At the outer end of a tubular arm, three leads pass into a motor pod and are soldered to a circuit board. When the arm folds they are tugged by a few newtons, and the solder joints must not feel it.

The tube's bore is 25 mm. Half a millimetre beyond its end the pod narrows to 24 mm. Take the tube's axis as origin, with y up. Just inside the pod the rim of a metal tray reaches up to y = 2, and the leads must pass clear above it. Two leads are 3.4 mm thick, one is 2.4 mm. They have plugs on their inner ends, so they cannot be threaded through tight holes. Rain may reach this place, at −20 to +40 °C. Quantity: 4,000 a year, four on each aircraft.

A rubber disc pressed into the tube's end can hold the leads by friction, with nothing to screw. It is 26 mm across in a 25 mm bore, and 5 mm thick. Its squeeze holds it against the leads' pull into the tube, and the pod's 24 mm shoulder keeps it from creeping out.

All holes lie in the upper half. The two thick leads pass at (±3.6, 6), so their lower edges are 2.3 mm above the tray's rim. The thin one passes between and above them, at (0, 9.8). At least 2 mm of rubber remains round every hole.

The holes match the leads, and the disc's squeeze tightens them. A 0.15 mm slit runs from each hole to the upper edge, so the disc opens over leads with plugs on and is closed again by the tube.

EPDM keeps its spring in frost and rain. The disc is laser-cut from sheet, as the holes are too close together for our steel-rule dies.

The model, in CadQuery:

```python
"""Tube grommet. Pressed into the tube's outer end, it takes the leads' pull off the controller board."""

import cadquery as cq

TUBE_D, TUBE_WALL = 28, 1.5
GROMMET_T = 5
SLIT = 0.15
LEAD_D = 3.4
LEAD_PITCH = 7.2
SIGNAL_D = 2.4
GROMMET_WAYS = [(-LEAD_PITCH / 2, 6, LEAD_D), (LEAD_PITCH / 2, 6, LEAD_D), (0, 9.8, SIGNAL_D)]  # they clear the rim of the heat sink


def lead_grip(outline, ways, thickness, slit):
    """Rubber with a hole for each lead; a slit runs up from each hole, so that it slips over leads that have their plugs on; y points up."""
    part = outline.extrude(thickness)
    for x, y, d in ways:
        part = part.cut(cq.Workplane("XY").center(x, y).circle(d / 2).extrude(thickness))
        if slit:
            part = part.cut(cq.Workplane("XY").center(x, y + TUBE_D / 2).rect(slit, TUBE_D).extrude(thickness))
    return part


slit = SLIT

outline = cq.Workplane("XY").circle(TUBE_D / 2 - TUBE_WALL + 0.5)

result = lead_grip(outline, GROMMET_WAYS, GROMMET_T, slit)
```
